Open gears in a welding positioner are greased by hand gun, and this part lays the grease on the passing teeth. It stands in a 10 mm reamed hole, 9 deep, in a steel plate whose face is the datum; a 5 mm feed comes up the middle. Its axis is 7 mm from the tooth tips. In some places the teeth run from 5 to 43 above the plate, in others from 6 to 36, and a lid lies 40 above it. It must not turn or work loose. Every machine has five, which makes 60 a year.

One nozzle should suit both gears, so its jets must lie between 6 and 36 above the plate. Three jets at 10, 20 and 30 cover that width.

The body is 12 mm in diameter, which leaves 1 mm to the tooth tips. At 36 long it stays 4 mm below the lid. A spigot of 10.04, 8 long, is pressed into the hole until the shoulder sits on the plate; the press fit also keeps the jets aimed at the gear.

The 5 mm bore stops just past the last jet, so the end stays closed. Three 2 mm jets have 9.4 mm² between them, against 19.6 in the bore, so the grease reaches all three rather than leaving by the first.

I turn it from C360 brass, which drills cleanly at these sizes. The jets are drilled in a jig.

CAD program (FreeCAD, mm):

```python
"""Grease nozzle. Its jets look toward -x."""

import FreeCAD as App
import Part
from FreeCAD import Vector

PRESS = 0.04
NOZZLE_D = 12
NOZZLE_LONG = 36
NOZZLE_SPIGOT = 10
NOZZLE_IN = 8
NOZZLE_BORE = 5
JET_D = 2
JETS = (10, 20, 30)

spigot = NOZZLE_SPIGOT + PRESS
edge = 0.4

# Half section, with its outside corners chamfered
points = [
    Vector(0, 0, -NOZZLE_IN),
    Vector(spigot / 2 - edge, 0, -NOZZLE_IN),
    Vector(spigot / 2, 0, -NOZZLE_IN + edge),
    Vector(spigot / 2, 0, 0),
    Vector(NOZZLE_D / 2 - edge, 0, 0),
    Vector(NOZZLE_D / 2, 0, edge),
    Vector(NOZZLE_D / 2, 0, NOZZLE_LONG - edge),
    Vector(NOZZLE_D / 2 - edge, 0, NOZZLE_LONG),
    Vector(0, 0, NOZZLE_LONG),
]
section = Part.Face(Part.makePolygon(points + points[:1]))
nozzle = section.revolve(Vector(0, 0, 0), Vector(0, 0, 1), 360)

bore = Part.makeCylinder(NOZZLE_BORE / 2, NOZZLE_IN + JETS[-1] + JET_D / 2, Vector(0, 0, -NOZZLE_IN))
nozzle = nozzle.cut(bore)

jets = [
    Part.makeCylinder(JET_D / 2, NOZZLE_D, Vector(0, 0, level)).rotated(Vector(0, 0, level), Vector(0, 1, 0), -90)
    for level in JETS
]
nozzle = nozzle.cut(jets)

result = nozzle
Part.show(result)
```
